In a hand-worked soda maker, this lever turns a light press on a button into the force that opens a gas cylinder. All positions are from its pivot, forward and up.

- Pivot: a 4 mm steel pin between two cheeks 16.4 mm apart.
- The valve's pin, 3.9 mm across, stands 21 mm forward, its top 0.3 mm below pivot height at rest. It pushes up with as much as 300 N and must go down about 2.6 mm.
- The button bears down 125 mm forward and 14 mm up, and travels 16 mm. It slides along the lever a little as this swings.
- A return spring, 9 mm outside and 7.4 mm inside, pushes up 37 mm forward at pivot height, with up to 15 N.
- The slot in the button and its guide is 19 mm wide.
- Indoors, 5 to 40 °C, with no lubrication planned.
- 100,000 pieces a year.

The 300 N at the valve's pin needs about 58 N at the button, and this bends the lever most at the valve's pin. I mould it in PA6-GF30 as an I-section: 16 mm wide, 14 mm high, with 2.7 mm flanges and a 3 mm web. At the valve's pin, 58 N x 103 mm gives 6.0 N·m, or about 14 MPa, which is low for this nylon.

The mould parts along the middle of the web, so both sides are open pockets and the pivot hole lies along the pull, without side cores. Five cross ribs on each side tie the flanges together, the first right above the valve's pin. Past 50 mm the arm tapers, as the bending moment falls toward the button.

The nose is round, with a 5.5 mm radius, so the button's contact can roll and slide through the 7.4° swing. A tapered peg under the arm, 2 mm long, keeps the spring in place.

The model, in FreeCAD:

```python
"""Lever."""

import FreeCAD as App
import Part
from FreeCAD import Vector
from math import atan2, copysign, degrees, radians, tan

FINE_DRAFT = 0.6
SPAN = 104  # from the valve's pin to the button's contact
CHASSIS_T = 3
PEG_D = 6.8
PIVOT_BORE = 4.2
LEVER_W, LEVER_H, LEVER_KNEE, HUB_R, NOSE_R, LEVER_RIB_PITCH = 16, 14, 50, 7, 5.5, 20
PIN_ARM = 21
SPRING_ARM = 37
LEVER_Y = SPAN + PIN_ARM


def lean(height, angle=FINE_DRAFT):
    return abs(height) * tan(radians(angle))


def section(corners, inset, z):
    """A face at z through the corners (u, v), or (u, v, radius) where they are rounded.

    The corners run counterclockwise and every side moves in by inset. Also returns
    the start, end, centre and turn of each corner.
    """
    points = [Vector(c[0], c[1], z) for c in corners]
    up = Vector(0, 0, 1)
    bends, arcs = [], []
    for i, corner in enumerate(corners):
        before = (points[i] - points[i - 1]).normalize()
        after = (points[(i + 1) % len(points)] - points[i]).normalize()
        turn = atan2(before.cross(after).z, before.dot(after))
        inward = up.cross(before + after) * (1 / (1 + before.dot(after)))
        point = points[i] + inward * inset
        if len(corner) == 2:
            bends.append((point, point, point, turn))
            arcs.append(None)
            continue
        radius = corner[2] - copysign(inset, turn)
        reach = radius * tan(abs(turn) / 2)
        start, end = point - before * reach, point + after * reach
        centre = point + inward * copysign(radius, turn)
        middle = centre + (point - centre).normalize() * radius
        bends.append((start, end, centre, turn))
        arcs.append(Part.Arc(start, middle, end).toShape())

    edges = []
    for i, arc in enumerate(arcs):
        if arc:
            edges.append(arc)
        edges.append(Part.LineSegment(bends[i][1], bends[(i + 1) % len(bends)][0]).toShape())
    return Part.Face(Part.Wire(edges)), bends


def drafted(corners, z0, z1):
    """A solid on the corners at z0, narrower toward z1."""
    base, lower = section(corners, 0, z0)
    top, upper = section(corners, lean(z1 - z0), z1)
    faces = [base, top]
    for i, corner in enumerate(corners):
        following = (i + 1) % len(corners)
        start, end, centre, turn = lower[i]
        if len(corner) == 3:
            side = Part.LineSegment(start, upper[i][0]).toShape()
            faces.append(side.revolve(centre, Vector(0, 0, copysign(1, turn)), degrees(abs(turn))))
        flat = [end, lower[following][0], upper[following][0], upper[i][1], end]
        faces.append(Part.Face(Part.makePolygon(flat)))
    return Part.makeSolid(Part.makeShell(faces))


def lever_side(inset, z0, z1):
    """The lever's drafted outline about its pivot, with the nose toward -x, narrower toward z1."""
    hub, nose = HUB_R - inset, NOSE_R - inset
    side = [
        (hub, -hub, hub - 1),
        (hub, LEVER_H - inset, 12 - inset),
        (-LEVER_KNEE, LEVER_H - inset),
        (-LEVER_Y, LEVER_H - 3 - inset),
        (-LEVER_Y, LEVER_H - 2 * NOSE_R + 0.5 + inset),
        (-LEVER_KNEE, inset),
        (-hub, inset, 2 + inset),
        (-hub, -hub, hub - 2.5),
    ]
    arm = drafted(side, z0, z1)
    tip = Part.makeCone(
        nose,
        nose - lean(z1 - z0),
        abs(z1 - z0),
        Vector(-LEVER_Y, LEVER_H - NOSE_R, z0),
        Vector(0, 0, z1 - z0),
    )
    return arm.fuse(tip).removeSplitter()


half, web = LEVER_W / 2, CHASSIS_T / 2

# The pockets are 2.7 inside the outline at the web and open toward the rim
hub_post = Part.makeCone(HUB_R - 2, HUB_R - 2 - lean(half - web), half - web, Vector(0, 0, web))
ribs = [
    drafted(
        [(-x - 1.1, -LEVER_H), (-x + 1.1, -LEVER_H), (-x + 1.1, LEVER_H), (-x - 1.1, LEVER_H)],
        web,
        half,
    )
    for x in range(PIN_ARM, LEVER_Y - LEVER_RIB_PITCH, LEVER_RIB_PITCH)
]
pockets = lever_side(2.7 - lean(half - web), half, web).cut(hub_post)
for rib in ribs:
    pockets = pockets.cut(rib)

lever = lever_side(0, 0, half).cut(pockets)
lever = lever.fuse(lever.mirror(Vector(0, 0, 0), Vector(0, 0, 1))).removeSplitter()

peg_r = (PEG_D + 0.5) / 2
spring_peg = Part.makeCone(
    peg_r, peg_r - lean(3, 15), 3, Vector(-SPRING_ARM, 1, 0), Vector(0, -1, 0)
)
bore = Part.makeCylinder(PIVOT_BORE / 2, LEVER_W, Vector(0, 0, -half))

result = lever.fuse(spring_peg).cut(bore).removeSplitter()
Part.show(result)
```
